- Job: the left edge board of a slatted shelf on a garden cooking stand. People brush past it.
- Datum: the shelf's centre line, on the boards' underside, with x outward and y to the left.
- Supports: steel bars 25 mm wide at x 75 and x 273, which end at y 161. A steel rail carries on from there to y 177, level with the bars.
- Fixing from below: 4 mm wood screws that stand 14 mm above the bars. They must keep 10 mm from the bars' ends.
- Next board: its edge lies at y 129.5, and its ends are at about x 21 and x 339.
- Room: nothing beyond y 210.
- Load: 50 N anywhere.
- Outdoors all year.
- Quantity: 40,000 a year.

This board forms the shelf's side, so its shape has to suit passing hips and hands as well as the supports. It is oiled acacia, 18 mm thick, routed with the grain along x.

It runs from y 134.5 to y 195.5. That leaves a 5 mm gap for swelling and an 18.5 mm overhang past the rail. Its inner edge lines up with the next board's ends. About 10 mm further out, both ends turn back at about 45°, so the side edge is only 219 mm long before rounding. The corners on the side edge and the outer end have 15 mm rounds, and the long edges 2 mm.

The screws cannot sit on the board's middle line at y 165, because the bars end at y 161. I put them at y 150, 11 mm inside. Pilot holes are 2.8 mm across and 14.5 mm deep, which leaves 3.5 mm of wood above them.

The model, in FreeCAD:

```python
"""Left outer slat. Here y runs to the right, opposite to the brief's, so the board lies at y -134.5 to -195.5."""

import FreeCAD as App
import Part
from FreeCAD import Vector

BARS = (75, 273)
SLAT_W, SLAT_GAP, SLAT_T, SLAT_CORNER, SLAT_EDGE = 61, 5, 18, 3, 2
SHELF_HALF, SHELF_OUT, SHELF_IN, SHELF_R = 3 * SLAT_W + 2.5 * SLAT_GAP, 351.5, 36, 15
SHELF_SIDE = [(335, 146), (287, SHELF_HALF), (68, SHELF_HALF), (18, 143)]
SCREWS_Y = [(SLAT_W + SLAT_GAP) / 2, 1.5 * (SLAT_W + SLAT_GAP), 150]
PILOT_D = 2.8
PILOT_DEPTH = 14.5


def upright(edge):
    return edge.BoundBox.ZLength > SLAT_T / 2


# Row 0 lies next to the shelf's middle; hand -1 is left, seen from the shelf's outer end.
row = 2
hand = -1
near = SLAT_GAP / 2 + row * (SLAT_W + SLAT_GAP)

side = [Vector(x, y, 0) for x, y in SHELF_SIDE]
other = [Vector(x, -y, 0) for x, y in SHELF_SIDE]

outline = Part.Wire(
    Part.makePolygon(side).Edges
    + [Part.Arc(side[3], Vector(SHELF_IN, 0, 0), other[3]).toShape()]
    + Part.makePolygon(other[::-1]).Edges
    + [Part.Arc(other[0], Vector(SHELF_OUT, 0, 0), side[0]).toShape()]
)
shelf = Part.Face(outline).extrude(Vector(0, 0, SLAT_T))
shelf = shelf.makeFillet(
    SHELF_R, [e for e in shelf.Edges if upright(e) and e.CenterOfMass.x > SHELF_IN]
)
shelf = shelf.makeFillet(
    2 * SLAT_CORNER, [e for e in shelf.Edges if upright(e) and e.CenterOfMass.x < SHELF_IN]
)

strip = Part.makeBox(
    3 * SHELF_OUT,
    SLAT_W,
    SLAT_T,
    Vector(-1.5 * SHELF_OUT, hand * (near + SLAT_W / 2) - SLAT_W / 2, 0),
)

pilots = [
    Part.makeCylinder(PILOT_D / 2, PILOT_DEPTH, Vector(x, hand * SCREWS_Y[row], 0))
    for x in BARS
]

slat = shelf.common(strip)
y_max = max(v.Y for v in slat.Vertexes)
slat = slat.makeFillet(
    SLAT_CORNER, [e for e in slat.Edges if upright(e) and e.CenterOfMass.y > y_max - 0.01]
)
slat = slat.makeFillet(SLAT_EDGE, [e for e in slat.Edges if not upright(e)])

result = slat.cut(pilots)
Part.show(result)
```
